Job: turn a piston's 14 mm stroke into 6.5 mm of travel at three gripper jaws, 120° apart, pulling them in as it sinks. Heights count from the underside of its bearing collar, with the piston up.
- Bearings in the housing: a 38 mm bore round the collar, and a 25 mm sealed gland from −23.5 to −14.5. Three pockets in the bore's wall, 19 mm wide and reaching 34.5 mm from the axis, let the hooks sink; their floor is at −14.5.
- Piston: recess 23.8 mm in diameter, 2 mm deep, its rim at −23.5 with a 0.5 mm × 45° chamfer; M8 screw from below, with a 9 × 1.5 O-ring at the joint.
- Jaws: T-slots leaning inward 25° from the axis, 12.4 wide and 5.5 deep, with a 5.4 neck through 5 mm lips. The slot's back is 32 mm from the axis at height 0. The jaws' underside is at −5, and at +9 once the wedge is down.
- A fixed cover lies at +17.
- Each jaw loads its slot with 3.4 kN and tilts slightly. 400 a year.

Stem, collar and hooks are one piece, so no joint can upset the centring. It is 16MnCr5: turned, the hooks milled one by one, case-hardened, then ground on stem, collar and hooks.

Each T-head is 12 mm wide and 5.44 mm thick on a 5 mm neck, with 0.6 mm root radii. The top is at 16.7 mm, just under the cover. With the wedge down, 7.7 mm of hook is still in the jaw.

A tilting jaw would load the hook's upper end first. The top 3 mm of the shoulders is therefore cut back, and the jaw bears on the 4.7 mm below. There the neck carries 3,400 / (5 × 5.2) = 130 MPa on average.

The collar is 37.95 mm and the stem 24.95 mm, each with 0.05 mm play. A narrow neck under the collar lets the wheel run out, and the stem's nose has a 20° cone so that it does not cut the seal as it enters.

The model, in FreeCAD:

```python
"""Wedge. Its origin is the middle of the collar's underside."""

import FreeCAD as App
import Part
from FreeCAD import Vector
from math import cos, radians, sin, tan

ARMS = (90, 210, 330)
EDGE = 0.5
SMALL_EDGE = 0.3
COARSE = {2.5: 0.45, 3: 0.5, 4: 0.7, 5: 0.8, 6: 1, 8: 1.25}
DRILL_POINT = 140
STEM_D, STEM_PLAY = 25, 0.05
WEDGE_ANGLE = 25
WEDGE_RATIO = tan(radians(WEDGE_ANGLE))
GLAND_Z = 25
ROOM_D = 38
LEAD_ANGLE = 20
LEAD = tan(radians(LEAD_ANGLE))
BOLT_RING_SEAT_D = 12.2
RING_SEAT_DEPTH = 1.15
HOOKS = [angle - ARMS[0] for angle in ARMS]
WEDGE_Z, WEDGE_H = 48.5, 16.7
COLLAR_H, HOOK_FOOT, HOOK_FOOT_D = 5.5, 6, 56.5
HOOK_X = 32  # the hook's outer face, run on to the collar's underside
HOOK_W = 12
NECK_W = 5
HOOK_T, HOOK_PLAY = 5.5, 0.06
HOOK_ROOT, HOOK_EDGE = 0.6, 0.4  # radius in each inside corner of hook and T-slot, and the chamfer that clears it
LIP_T, LIP_ROOM = 5, 0.4
WEDGE_BLEND, ARM_ROOT = 6.5, 0.5
STEM_NECK_D, STEM_NECK_W = 24.2, 1.2  # wheel relief
PILOT_D, PILOT_PLAY, PILOT_L = 23.8, 0.04, 1.5  # the stem's nose centres the piston, and starts inside the stem seal
STEM_LEAD_IN = (STEM_D - STEM_PLAY - PILOT_D + PILOT_PLAY) / 2 / LEAD
BOLT = 8
BOLT_DEPTH = 17
RELIEF_H, RELIEF_W, RELIEF_LAND = 3, 2, 0.1  # its height, its width, and what it leaves beside the neck
RELIEF_X = HOOK_X - (WEDGE_H - RELIEF_H) * WEDGE_RATIO - HOOK_T / cos(radians(WEDGE_ANGLE)) - RELIEF_W / 2
RELIEF_Y = (NECK_W + RELIEF_W) / 2 + RELIEF_LAND
PILOT_DEPTH = 2
STEM_L = WEDGE_Z - GLAND_Z + PILOT_DEPTH

ORIGIN, Z_AXIS = Vector(0, 0, 0), Vector(0, 0, 1)


def polar(r, angle):
    return r * cos(radians(angle)), r * sin(radians(angle))


def underside(x, y, z):
    return App.Placement(Vector(x, y, z), App.Rotation(Vector(1, 0, 0), 180))


def core_d(thread):
    return round(thread - COARSE[thread], 1) if thread != 2.5 else 2.05


def drilled_depth(thread, depth):
    """Full-diameter depth of the core hole under a blind thread."""
    return depth + 1.6 * COARSE[thread]


def polygon_face(points):
    return Part.Face(Part.makePolygon(points + points[:1]))


def turned(points):
    """A turned piece, from the (radius, height) points of its half section."""
    return polygon_face([Vector(r, 0, z) for r, z in points]).revolve(ORIGIN, Z_AXIS, 360)


def tapped(thread, depth, point=DRILL_POINT):
    """What a drill and a tap take away below z = 0."""
    core, drilled = core_d(thread) / 2, drilled_depth(thread, depth)
    tip = core / tan(radians(point / 2))
    return turned([(0, 0), (thread / 2, 0), (thread / 2, -depth), (core, -depth), (core, -drilled), (0, -drilled - tip)])


def arm_gap():
    """What is cut away between two arms, with the gap's middle along x."""
    corner = HOOK_W / 2 / sin(radians(60))
    x, y = polar(2 * HOOK_X, 60)
    gap = polygon_face([
        Vector(corner, 0, COLLAR_H), Vector(corner + x, -y, COLLAR_H), Vector(corner + x, y, COLLAR_H),
    ]).extrude(Vector(0, 0, WEDGE_H))
    gap = gap.makeFillet(WEDGE_BLEND, [e for e in gap.Edges if e.CenterOfMass.x < corner + 0.01])
    roots = [e for e in gap.Edges if e.CenterOfMass.z < COLLAR_H + 0.01 and e.CenterOfMass.x < HOOK_X]
    return gap.makeFillet(ARM_ROOT, roots)


def hook_room():
    """What is cut away round a hook. Its section is seen along the slant: x runs across the hook, y out of the wedge."""
    run, rise = polar(1, WEDGE_ANGLE)
    face, shoulder = -HOOK_PLAY / 2, HOOK_PLAY / 2 - HOOK_T
    bottom = shoulder - LIP_T - LIP_ROOM
    half = [
        (ROOM_D / 2, bottom + HOOK_X), (ROOM_D / 2, bottom), (NECK_W / 2, bottom), (NECK_W / 2, shoulder),
        (HOOK_W / 2 - HOOK_EDGE, shoulder), (HOOK_W / 2, shoulder + HOOK_EDGE),
        (HOOK_W / 2, face - HOOK_EDGE), (HOOK_W / 2 - HOOK_EDGE, face)]
    points = half + [(-x, y) for x, y in reversed(half)]
    section = polygon_face([Vector(HOOK_X + y * run, x, y * rise) for x, y in points])
    room = section.extrude(Vector(-rise, 0, run) * (2 * WEDGE_H))
    corners = [e for e in room.Edges if abs(abs(e.CenterOfMass.y) - NECK_W / 2) < 0.01 and e.Length > WEDGE_H]
    return room.makeFillet(HOOK_ROOT, corners)


def relief():
    """The round-ended slot beside a neck, open to the arm's side."""
    z = WEDGE_H - RELIEF_H
    left, right = RELIEF_X - RELIEF_W / 2, RELIEF_X + RELIEF_W / 2
    start, end = Vector(left, RELIEF_Y, z), Vector(right, RELIEF_Y, z)
    far = RELIEF_Y + NECK_W
    outline = Part.Wire([
        Part.Arc(start, Vector(RELIEF_X, RELIEF_Y - RELIEF_W / 2, z), end).toShape(),
        Part.LineSegment(end, Vector(right, far, z)).toShape(),
        Part.LineSegment(Vector(right, far, z), Vector(left, far, z)).toShape(),
        Part.LineSegment(Vector(left, far, z), start).toShape()])
    return Part.Face(outline).extrude(Vector(0, 0, RELIEF_H))


stem, collar, pilot = (STEM_D - STEM_PLAY) / 2, (ROOM_D - STEM_PLAY) / 2, (PILOT_D - PILOT_PLAY) / 2
wedge = turned([
    (0, -STEM_L), (pilot - SMALL_EDGE, -STEM_L), (pilot, SMALL_EDGE - STEM_L), (pilot, PILOT_L - STEM_L),
    (stem, PILOT_L + STEM_LEAD_IN - STEM_L), (stem, -STEM_NECK_W), (STEM_NECK_D / 2, -STEM_NECK_W), (STEM_NECK_D / 2, 0),
    (collar - EDGE, 0), (collar, EDGE), (collar, HOOK_FOOT), (HOOK_FOOT_D / 2, HOOK_FOOT),
    (HOOK_X - 1, HOOK_FOOT + HOOK_X - 1 - HOOK_FOOT_D / 2), (HOOK_X - 1, WEDGE_H), (0, WEDGE_H)])

# Three arms stand on the collar, and each ends in a slanted T-hook
gap, room, slot = arm_gap(), hook_room(), relief()
other_slot = slot.mirror(ORIGIN, Vector(0, 1, 0))
for angle in HOOKS:
    wedge = wedge.cut(gap.rotated(ORIGIN, Z_AXIS, angle + 60))
for angle in HOOKS:
    wedge = wedge.cut(room.rotated(ORIGIN, Z_AXIS, angle))
for angle in HOOKS:
    for tool in (slot, other_slot):
        wedge = wedge.cut(tool.rotated(ORIGIN, Z_AXIS, angle))

wedge = wedge.cut(Part.makeCylinder(BOLT_RING_SEAT_D / 2, RING_SEAT_DEPTH, Vector(0, 0, -STEM_L)))
wedge = wedge.cut(tapped(BOLT, BOLT_DEPTH).transformed(underside(0, 0, -STEM_L).toMatrix()))

result = wedge.removeSplitter()
Part.show(result)
```
